Each finger's knuckle in a robotic hand needs a sleeve that stays put while the finger turns on it. 1,200 are needed a year.

Starting from the face of a fixed cheek, the sleeve passes in turn through:
1. the finger plate, 4.5 ± 0.15 thick, reamed to 4.00, which must turn freely;
2. a thrust washer, 0.5 thick, bore 4.1;
3. a second fixed cheek, 4.5 ± 0.15 thick, reamed to 4.00, which the sleeve locates.

An M2.5 screw with a 6.2 mm collar runs through the sleeve into the first cheek, which is acrylic, and is drawn to 0.12 N m. That must not grip the finger or the second cheek. The finger plate must not rub on the first cheek. The rod that drives the finger loads the joint with up to about 70 N across the axis.

The screw's clamping force has to pass down the sleeve and not through the plates. At 0.12 N m an M2.5 screw pulls with roughly 240 N. On the sleeve's 7 mm² that is 34 MPa, which aluminium 6061 takes without creeping as a plastic would. The bush is turned from bar.

The sleeve is 3.96 in diameter, for 0.04 of play in the reamed holes, with a 2.6 bore for the screw. A flange, 7.5 across and 0.5 thick, spreads the clamping force over the acrylic at about 6 MPa and keeps the finger plate off the cheek.

The length is 10.8. Flange, washer and both plates add up to 10.0, or 10.3 with the thickest sheet, so the stack always keeps at least 0.5 of play. The plain end has a 0.2 chamfer, to enter the plates easily.

The part in build123d (millimetres):

```python
"""Knuckle bush."""

from collections import namedtuple
from build123d import *

SHEET = 4.5  # black cast acrylic
SHEET_TOLERANCE = 0.15  # cast sheet varies by more: it is bought sorted by thickness, and gauged before it is cut
SHEET_PLAY = 2 * SHEET_TOLERANCE  # across a sheet, in a slot or on a bush
RUN_FIT = 0.04  # taken off each bush and shoulder
FLANGE_T, BUSH_BORE, PIVOT_CHAMFER = 0.5, 2.6, 0.2
Bush = namedtuple("Bush", "name hole flange span")
KNUCKLE_BUSH = Bush("Knuckle bush", 4, 7.5, 2 * (FLANGE_T + SHEET) + FLANGE_T + SHEET_PLAY)  # through first phalanx, shim and lug cheek
size = KNUCKLE_BUSH

bore, flange, sleeve = BUSH_BORE / 2, size.flange / 2, (size.hole - RUN_FIT) / 2
with BuildPart() as bush:
    with BuildSketch(Plane.XZ):
        Polygon((bore, 0), (flange, 0), (flange, FLANGE_T), (sleeve, FLANGE_T), (sleeve, size.span), (bore, size.span), align=None)
    revolve(axis=Axis.Z)
    chamfer(bush.faces().sort_by(Axis.Z)[-1].outer_wire().edges(), PIVOT_CHAMFER)

result = bush.part
```
